Our robot's rear safety edge is stuck on a thin plastic skirt, which would simply bend away when someone is touched. I need the piece behind the skirt that leads the push into the frame.

Measure from the middle of the robot and from the tops of two frame posts. The posts are 25 mm square, centred 110 either side, each with an M6 thread facing up. The skirt's inner face lies 50.5 behind the posts' centres and leans outward by 1 degree as it rises. It is a vacuum forming, so allow for 2 mm either way. The edge outside it is 510 long and 25 high, centred 1 below the post tops.

Loads: 850 N spread over the length, or 430 N at one end. No rain gets in there, though damp may condense. Twenty a year.

The push is horizontal, so a flat plate lying edge-on to it is the stiffest simple answer, with a flange to spread the push over the skirt. Both come from one laser-cut blank of 2 mm 5052 with a single fold, and 20 a year need no tooling.

The flange is 480 long and 20 high and follows the skirt's 1 degree lean, nominally 0.2 off its face. The plate is 34 deep, with two tabs 50 wide that reach over the posts.

An end overhangs its tab by 105 mm. There 430 N makes 45 N m, and the angle section of about 560 mm³ sees 81 MPa against a yield of about 193.

The screw holes are slots with 2 mm of travel each way. The piece is pushed out against the skirt as it really came, and then screwed down. A fixed hole could leave a gap that the edge would have to close before it switched.

The part in CadQuery (millimetres):

```python
"""Tail backer. Its flange lies behind the skirt, and leads the push on the rear safety edge into the frame.

It is drawn in its place on the robot: x = 0 is the middle, y points to the tail, and z is up from the ground.
The posts' centres lie at y = 471.5, and their tops at z = 339.5."""

import math
import cadquery as cq

SIDES = (1, -1)  # left, right
CLEAR = {3: 3.4, 4: 4.5, 5: 5.5, 6: 6.6, 8: 9}  # clearance holes
TAIL_Y = 535
BELT_Z = 215
BELT_TAIL_Z = 352
SKIRT_WALL = 2.2
SKIRT_DRAFT = 1
SKIRT_INSET = 6
SKIRT_TAPER = 7
REAR_BUMPER = (30, 25)
TUBE = 25
RAIL_X = 110
RAIL_Y = (-455, 459)
TAIL_BACKER_T = 2
TAIL_BACKER = (480, 34, 20)
BACKER_PLAY = 0.2
BACKER_SETTING = 2
slope = lambda degrees: math.tan(math.radians(degrees))
REAR_BUMPER_Z = BELT_TAIL_Z - 1 - REAR_BUMPER[1] / 2
TAIL_BACKER_Z = REAR_BUMPER_Z + TAIL_BACKER_T / 2
TAIL_POSTS = [(s * RAIL_X, RAIL_Y[1] + TUBE / 2) for s in SIDES]


def wall(z):
    """Where the flange's outer face lies, above the belt."""
    inset = SKIRT_INSET + (BELT_Z - z) * slope(SKIRT_DRAFT)
    return TAIL_Y - inset - SKIRT_TAPER - SKIRT_WALL - BACKER_PLAY


def backer_slots(posts):
    """In these a backer is pushed out against the skirt, before its screws are drawn."""
    return (
        cq.Workplane("XY", origin=(0, 0, TAIL_BACKER_Z))
        .pushPoints(posts)
        .slot2D(2 * BACKER_SETTING + CLEAR[6], CLEAR[6], 90)
        .extrude(TAIL_BACKER_T)
    )


(length, width, flange), top = TAIL_BACKER, TAIL_BACKER_Z + TAIL_BACKER_T
t = TAIL_BACKER_T
sin, cos = math.sin(math.radians(SKIRT_DRAFT)), math.cos(math.radians(SKIRT_DRAFT))
outer = (wall(top), top)
inner = (wall(top) - t * cos / (1 - sin), top - t)

# bent sheet, inside radius t
sheet = (
    cq.Workplane("YZ", origin=(-length / 2, 0, 0))
    .polyline([
        (wall(top - flange), top - flange),
        outer,
        (wall(top) - width, top),
        (wall(top) - width, top - t),
        inner,
        (wall(top - flange) - t * cos, top - flange + t * sin),
    ])
    .close()
    .extrude(length)
    .edges(cq.selectors.NearestToPointSelector((0, *outer)))
    .fillet(2 * t)
    .edges(cq.selectors.NearestToPointSelector((0, *inner)))
    .fillet(t)
)

tabs = (
    cq.Workplane("XY", origin=(0, 0, TAIL_BACKER_Z))
    .pushPoints([(x, y + TUBE / 2) for x, y in TAIL_POSTS])
    .rect(2 * TUBE, 2 * TUBE)
    .extrude(t)
    .edges("|Z")
    .fillet(8)
)

result = sheet.union(tabs).cut(backer_slots(TAIL_POSTS))
```
